Two of these carry the cross shaft of a door closer, one on each side of its aluminium body: 400,000 a year. Heights are from the shaft's middle. The body is tapped M20 x 1 from 15 to 20.2 mm, then has a 20.5 mm seal seat to 23 mm and a 23 H7 recess beyond. The part holds a 16 x 10 mm drawn-cup needle bearing from 11.5 mm up, in line with its twin; the two share about 5 kN of radial load from the shaft's gear in a slam. It seals against the body with an 18 x 1.5 mm O-ring and against the 12 mm shaft with a 12 x 1.8 mm one. The shaft's gear ends at 11.35 mm, and its ends stand out to 33 mm. A 15.4 mm hub turns above 25.5 mm. The piston has a track 20 mm wide, from 11.2 mm outward, whose rounded end must stop against this part.

A thread alone centres poorly, and the two bearings must stand in line. So a 22.99 mm flange locates in the 23 mm recess, while the M20 x 1 thread only pulls it down. Thread, flange and bearing seat are turned in one chucking to keep them concentric. It is nearly all turning, so I choose free-cutting 11SMnPb30.

The bearing presses into a 15.985 mm seat against a shoulder at 21.5 mm. Above it a 15 mm gland squeezes the shaft's O-ring by 17%, under a lip of 12.3 mm bore. The outer ring sits on an 18 mm groove with the same squeeze. The 18.6 mm nose reaches in to 11.5 mm, where it limits the gear's end play and gives the piston's track something to stop on.

The shaft stands through the middle, so no ordinary key can reach. Two notches, 6 mm wide and 1.9 mm deep, take a tubular key that fits inside the recess. The upper ring has a 16 mm bore, which clears the hub.

The part in FreeCAD (millimetres):

```python
"""Bearing nut. The flange centres it in the boss; its nose stops the piston, and a shoulder the bearing."""

import FreeCAD as App
import Part
from FreeCAD import Vector

BORE_D = 30
NUT_RECESS, RING_D, RING_BORE, LIP_TOP, FLANGE_TOP, RING_TOP = 23, 18.4, 16, 24.8, 25.6, 26.4
NUT_M = 20
NUT_SEAT = 20.5
NUT_NOSE = 18.6
FLANGE_D = NUT_RECESS - 0.01  # a locating fit in the recess, which keeps the two bearings in line
NUT_FOOT, NUT_NECK, NUT_GROOVE, NUT_FLANGE = 11.5, 20.2, 22.2, 23
BEARING_D, BEARING_L, BEARING_SEAT = 16, 10, 15.985  # needle bearing HK1210, DIN 618, in a seat of 16 N6
GLAND_D, GLAND_TOP, LIP_D = 15, 23.8, 12.3
NOTCH_W, NOTCH_DEPTH, NOTCH_R = 6, 1.9, 1
NUT_RING = (18, 1.5)


def turned(profile):
    """A round body about the Z axis, from (diameter, height) corners."""
    points = [Vector(d / 2, 0, z) for d, z in profile]
    face = Part.Face(Part.makePolygon(points + points[:1]))
    return face.revolve(Vector(0, 0, 0), Vector(0, 0, 1), 360)


NUT_OUTSIDE = [(NUT_NOSE, NUT_FOOT), (NUT_NOSE, BORE_D / 2), (NUT_M, BORE_D / 2 + 0.7), (NUT_M, NUT_NECK), (NUT_RING[0], NUT_NECK),
               (NUT_RING[0], NUT_GROOVE), (NUT_SEAT - 0.15, NUT_GROOVE), (NUT_SEAT - 0.15, NUT_FLANGE), (FLANGE_D, NUT_FLANGE)]
NUT_INSIDE = [(BEARING_D + 0.4, NUT_FOOT), (BEARING_SEAT, NUT_FOOT + 0.4), (BEARING_SEAT, NUT_FOOT + BEARING_L),
              (GLAND_D, NUT_FOOT + BEARING_L), (GLAND_D, GLAND_TOP), (LIP_D, GLAND_TOP)]

nut = turned([*NUT_OUTSIDE, (FLANGE_D, FLANGE_TOP), (RING_D, FLANGE_TOP), (RING_D, RING_TOP - 0.4), (RING_D - 0.8, RING_TOP),
              (RING_BORE, RING_TOP), (RING_BORE, LIP_TOP), (LIP_D, LIP_TOP), *NUT_INSIDE[::-1]])

# notches for a tubular key with two lugs, which fits inside the recess
notches = []
for x in ((RING_D + NOTCH_W) / 2, -(RING_D + NOTCH_W) / 2):
    notch = Part.makeBox(NOTCH_W, NOTCH_W, NOTCH_DEPTH, Vector(x - NOTCH_W / 2, -NOTCH_W / 2, FLANGE_TOP - NOTCH_DEPTH))
    upright = [e for e in notch.Edges if e.BoundBox.ZLength > NOTCH_DEPTH / 2]
    notches.append(notch.makeFillet(NOTCH_R, upright))

result = nut.cut(notches).removeSplitter()
Part.show(result)
```
